Ten control and supply units of a 48 V mobile robot are wired on the bench on this plate, which is then lowered into the chassis on to eight M4 standoffs at x ±130, y ±100 and ±420 mm from its middle. It carries 5.7 kg: two servo drives (140 x 90 mm), main controller (200 x 140), safety controller (120 x 135), converter (64 x 160), standby pack (70 x 130), two fuse blocks (70 x 60 and 70 x 50), contactor and precharge unit (56 x 56 each), every one held by two M4 x 8 screws through a 2 mm flange that reaches 14 mm past each end. The screws stand at opposite corners, 7 mm past the unit's ends and 10 mm in from its sides; the first figure of each size is the length from end to end, even where it is the smaller. The drives' heat must spread away from them. Between a web and the castors there is room for 290 x 910 mm; 100 a year, indoors.

Ten units on one plate can be wired and tested before they go into the chassis. The plate is 280 x 860 mm, which stays inside the room and holds them all with their flanges.

Aluminium 5052 spreads the drives' heat far better than steel, and at 6 mm thick the plate still weighs only 3.9 kg. The thickness also settles the fastening: an M4 x 8 screw through a 2 mm flange reaches 6 mm, so it finds 1.5 diameters of thread in the plate and ends flush underneath. No nuts are needed below, where nobody could hold them.

The outline and all holes are laser cut in one go. The units' holes are then tapped M4, and the eight for the standoffs are left plain at 4.5 mm. The corners are rounded to 5 mm for handling.

The model, in build123d:

```python
"""Electronics plate."""

from build123d import *

SHELF = (280, 860, 6)
SHELF_SCREWS = [(x, y) for x in (-130, 130) for y in (-420, -100, 100, 420)]
UNITS = {  # size, number of sockets, places on the electronics plate
    "Distribution block": ((70, 60, 45), 4, [(70, -360)]),
    "Contactor": ((56, 56, 70), 3, [(-65, -380)]),
    "Drive fuse block": ((70, 50, 45), 4, [(45, -300)]),
    "Precharge unit": ((56, 56, 45), 3, [(-65, -300)]),
    "Servo drive": ((140, 90, 38), 6, [(-45, 190), (-45, -200)]),
    "Converter": ((64, 160, 42), 2, [(92, -190)]),
    "Safety controller": ((120, 135, 70), 14, [(-55, 0)]),
    "Standby pack": ((70, 130, 40), 2, [(85, 20)]),
    "Main controller": ((200, 140, 60), 12, [(0, 330)]),
}
EAR = 7
CLEAR = {3: 3.4, 4: 4.5, 5: 5.5, 6: 6.6, 8: 9, 10: 11}
DOWN = (Align.CENTER, Align.CENTER, Align.MAX)


def drill(plane, spots, d, depth):
    """Holes that go from the plane into the piece."""
    with Locations(plane), Locations(*spots):
        Cylinder(d / 2, depth, align=DOWN, mode=Mode.SUBTRACT)


def opposite(spots):
    """The spots, and the same after half a turn."""
    return [(s * x, s * y) for s in (1, -1) for x, y in spots]


def ear_spots(name):
    """Where the screws of the units of this name stand on the electronics plate."""
    (length, width, _), _, spots = UNITS[name]
    return [(x + dx, y + dy) for x, y in spots for dx, dy in opposite([(length / 2 + EAR, width / 2 - 10)])]


top = Plane.XY.offset(SHELF[2])
with BuildPart() as plate:
    with BuildSketch():
        RectangleRounded(*SHELF[:2], 5)
    extrude(amount=SHELF[2])
    drill(top, SHELF_SCREWS, CLEAR[4], SHELF[2])
    drill(top, [spot for name in UNITS for spot in ear_spots(name)], 4, SHELF[2])

result = plate.part
```
